On top of the vertical axis a belt runs between two pulleys, inside a guard. The guard's front and two sides exist already: a band of 1.21 mm stainless 304, bent to a U, 42.5 high. Your piece closes its top and back and becomes one with it for good.

Inside, the band measures 177.6 wide and 65.8 from the back plane to the front wall, and its two front corners have a 3 mm inside radius. From the band's lower edge, the pulleys rise to 40. The plate that the guard sits over has its rear edge 1.7 in front of the back plane. Nothing may stand out behind that plane or above the band.

The guard keeps fingers out and carries no load. It's the most visible part of the machine, so the joint should disappear. 200 a year.

Top and back are one sheet with a single bend, which leaves no seam between them. It is 304 stainless like the band, so the two can be welded and polished together.

There is little room: 2.5 mm above the pulleys and 1.7 mm behind the plate. Sheet of 1.21 mm leaves 1.3 mm and 0.5 mm.

The lid is 177.4 mm wide and 65.7 mm deep, so it drops into the band with 0.1 mm at each side and at the front. That is close enough to weld without filling a gap, and the joint can be ground flush. The back is 42.5 mm high, the same as the band. The top's two front corners are rounded to 3 mm to follow the band's bends. The bend itself is tight, 1.21 mm inside. There are no holes, since the weld holds it.

The part in build123d (millimetres):

```python
"""Belt guard lid. The guard's top and back, welded into its band.

y runs down from the band's upper edge, z forward from the back plane, and x across from the axis of one pulley.
"""

import math
from types import SimpleNamespace as Sizes
from build123d import *

SHEET = 3.04
THIN = 1.21
BEND = 4
SMALL = Sizes(
    half=51, wall=3, wall_top=45, floor=5, channel=21.5, seat=14, deck=14, shoulder=1.5, rib=36,
    side_grooves=[(7, 9.5, 0.6), (21, 28, 0.6)],
    top=66, cover_flat=27, cover_half=39.5, cover_edge=61.5, cover_lip=57.5, cap_shoulder=45, cover_screw=(3, 13.5, 9),
    rib_x=23, rib_under=57,  # under the cover
    wing_in=43, wing_out=55, wing_under=46.5, wing_top=70, shelf=55, body=42.8, belly=15, carriage=90,
    home=50,  # from the top limit: Z homes upward, and its flag covers the home sensor until the top limit has tripped
    axis=34, rail_x=29, block_y=(-26, 20), sensor_z=5, flag=55, flag_y=-3, flag_z=33, flag_high=27,
    housing=33, chamber=30, ear=43, ear_top=45, post=22, tongue=20, keel=10,
    foot_screw=4, foot_y=(7, 25), motor_screws=(16, 16), drive_end=38, past_locknut=5, nut_screws=(0, 45, 135, 180),
    bumpers=[(-36, 38), (36, 38)], bumper=Sizes(d=12, short=10, long=18), clips=(150, 205, 260),
    rail=Sizes(half=6, high=8, waist=1, pitch=25, screw=3, length=10, sunk=4.5),  # size 12 miniature rail
    block=Sizes(half=13.5, under=3, top=13, length=34.7, steel=22, holes=(10, 7.5), thread=4, screw=25, sunk=6))
GUARD_LEFT, GUARD_DEEP, GUARD_HIGH, GUARD_BEND = 129, 67, 42.5, 3
WELD_GAP = 0.1
PLUS_X = (1, 0, 0)


def rounded(corners):
    """The runs of a closed outline through corners (x, y) or (x, y, radius): lines (a, b) and arcs (a, middle, b)."""
    turns = []
    for before, corner, after in zip([corners[-1], *corners], corners, [*corners[1:], corners[0]]):
        p, radius = Vector(*corner[:2]), sum(corner[2:])
        a, b = (Vector(*before[:2]) - p).normalized(), (Vector(*after[:2]) - p).normalized()
        half = math.radians(a.get_angle(b)) / 2
        back, bulge = radius / math.tan(half), radius / math.sin(half) - radius
        turns.append((p + a * back, p + (a + b).normalized() * bulge, p + b * back) if radius else (p,))
    runs = []
    for turn, following in zip(turns, [*turns[1:], turns[0]]):
        runs += [turn] * (len(turn) == 3) + [(turn[-1], following[0])] * ((turn[-1] - following[0]).length > 1e-6)
    return runs


def outline(corners):
    with BuildSketch() as sketch:
        with BuildLine():
            for run in rounded(corners):
                ThreePointArc(*run) if len(run) == 3 else Line(*run)
        make_face()
    return sketch.sketch


def angle_section(leg, upright, t=SHEET, radius=BEND):
    """Bent sheet with its heel at the origin."""
    a, b = math.copysign(t, leg), math.copysign(t, upright)
    return [(0, 0, radius + t), (leg, 0), (leg, b), (a, b, radius), (a, upright), (0, upright)]


LID_X = (THIN + WELD_GAP - SMALL.half, GUARD_LEFT - THIN - WELD_GAP)
LID_FRONT = GUARD_DEEP - THIN - WELD_GAP

with BuildPart() as part:
    extrude(Plane.YZ.offset(LID_X[0]) * outline(angle_section(GUARD_HIGH, LID_FRONT, THIN, THIN)), LID_X[1] - LID_X[0], dir=PLUS_X)
    fillet(part.edges().filter_by(Axis.Y).group_by(Axis.Z)[-1], GUARD_BEND)

result = part.part
```
